- Closes the tail end and underside of a conveyor's oil-filled boot. The boot rests on the shop floor, in up to 100 mm of coolant, and none may get in.
- x runs from the tail edge and z from the shop floor, in mm.
- It fits between two side walls 229 apart. These are 3 thick mild steel, and are cut to suit its profile.
- At the tail it meets a flange that ends at x 25, with its top at z 135.9.
- At the other end it meets the incline's back sheet, which rises at 60°. The joint's outer corner is at x 936, z 298.5.
- Magnet bars return above it with their faces at z 16. At the tail their corners swing at radius 61.2 about an axle at z 73.3, which stands at x 156 and moves back by 50 as the chains wear.
- It holds 5 litres of oil.
- Yearly need: 150.

Leaks are the main risk here, so I want no weld across the lowest corners. One sheet forms the tail wall, the floor and the start of the incline. It is bent by 90° at the tail and 60° at the heel. Separate plates would add two seams of 229, both standing in coolant.

It is 3 mm S235, laser cut and bent on a brake to an inside radius of 3. That matches the side walls, which are welded along both edges. The flat blank is about 1.21 m long.

The underside lies on z 0, which leaves the bars the most room. Their faces pass 13 above the sheet, and their corners about 9 above it where they swing round the tail. The tail wall's outer face is at x 25, against the flange's edge. With the axle fully back, the corners reach x 45 and still clear the wall by about 17.

The model, in CadQuery:

```python
"""Boot floor."""

from math import cos, radians, sin, tan
import cadquery as cq

BED_T = 2.5
GASKET_T = 1.6
INFEED_Z = 140
TAIL_WALL_X, INFEED_L = 25, 394
INCLINE = 60  # degrees: the rise
LOWER_R = 457
BODY_W, BODY_DEPTH, WALL = 235, 140, 3

SLOPE = radians(INCLINE)
RIM = -BED_T - GASKET_T  # rise of the flanges' top face
INNER_W = BODY_W - 2 * WALL


def incline_start(rise):
    """x and z where the incline begins, rise to the left of the bed line."""
    r = LOWER_R - rise
    return TAIL_WALL_X + INFEED_L + r * sin(SLOPE), INFEED_Z + LOWER_R - r * cos(SLOPE)


BOOT_SEAM = incline_start(-BODY_DEPTH)
HEEL_X = BOOT_SEAM[0] - BOOT_SEAM[1] / tan(SLOPE)

floor = (
    cq.Workplane("XZ", origin=(0, INNER_W / 2, 0))
    .polyline([
        (TAIL_WALL_X, INFEED_Z + RIM),
        (TAIL_WALL_X, 0),
        (HEEL_X, 0),
        BOOT_SEAM,
        incline_start(WALL - BODY_DEPTH),
        (HEEL_X - WALL * tan(SLOPE / 2), WALL),
        (TAIL_WALL_X + WALL, WALL),
        (TAIL_WALL_X + WALL, INFEED_Z + RIM),
    ])
    .close()
    .extrude(INNER_W)
)

# bent at each corner to an inside radius of the sheet's thickness
floor = floor.edges("|Y").filter(lambda e: abs(e.Center().z - WALL) < 0.01).fillet(WALL)
floor = floor.edges("|Y").filter(lambda e: abs(e.Center().z) < 0.01).fillet(2 * WALL)

result = floor
```
